At each front foot of a laboratory incubator, the base's 2 mm floor needs help to pass the load into the base's front wall: about 550 N when someone leans on the door at 135°, 238 from the cabinet, 152 from the door and 156 from the person. Measured from the foot's axis and the floor's upper face, the front wall's inner face lies 16.5 mm ahead and rises 68 mm, the side wall's lies 12 mm to one side, and both meet the floor in bends of 2 mm inside radius. An M10 weld nut, 17 mm across flats with a 12.4 mm spigot, must sit on the part above the floor's 12.5 mm hole; two per cabinet make 4,000 a year.

The part ties floor and front wall together right at the foot, so an L is enough. It is laser cut from 3 mm DC01 steel, bent once, welded in and powder coated with the base. For its width it is (3/2)³ = 3.4 times as stiff as the floor below it.

The width is 20 mm, because the floor's flat ends 10 mm from the foot's axis, where the side wall's bend begins. The bend's outside radius of 6 mm clears the 2 mm radius in the base's corner, so both legs lie flat.

The inside bend ends 10.5 mm from the axis. The nut's corners reach 9.8 mm, so it sits square. A 12.5 mm hole centres its spigot. The upright leg is 30 mm high, for welds to the front wall.

The part in FreeCAD (millimetres):

```python
"""Foot bracket. Leads the weight of frame and doors from the base's front lip into a foot."""

import math

import FreeCAD as App
import Part
from FreeCAD import Vector

FRAME_T = 1.5
BASE_T = 2
FEET = [(x, y) for y in (20, 600) for x in (-295, 295)]
FOOT_HOLE, BRACKET_W, BRACKET_T = 12.5, 20, 3  # the hole centres a DIN 929 M10 weld nut

lip = FRAME_T + BASE_T - FEET[0][1]
start = -BRACKET_W / 2
r = BRACKET_T  # the inside radius
bend = r + BRACKET_T  # the outside radius


def point(y, z):
    return Vector(start, y, z)


def bend_arc(radius):
    """Quarter arc of the bend, from the upright to the flat leg."""
    y, z = lip + bend, bend
    d = radius * math.sqrt(0.5)
    return Part.Arc(point(y - radius, z), point(y - d, z - d), point(y, z - radius)).toShape()


section = Part.Wire([
    Part.makeLine(point(lip, 30), point(lip, bend)),
    bend_arc(bend),
    Part.makeLine(point(lip + bend, 0), point(16, 0)),
    Part.makeLine(point(16, 0), point(16, BRACKET_T)),
    Part.makeLine(point(16, BRACKET_T), point(lip + bend, BRACKET_T)),
    bend_arc(r),
    Part.makeLine(point(lip + BRACKET_T, bend), point(lip + BRACKET_T, 30)),
    Part.makeLine(point(lip + BRACKET_T, 30), point(lip, 30)),
])
bracket = Part.Face(section).extrude(Vector(BRACKET_W, 0, 0))
bracket = bracket.cut(Part.makeCylinder(FOOT_HOLE / 2, BRACKET_T + 2, Vector(0, 0, -1)))

result = bracket
Part.show(result)
```
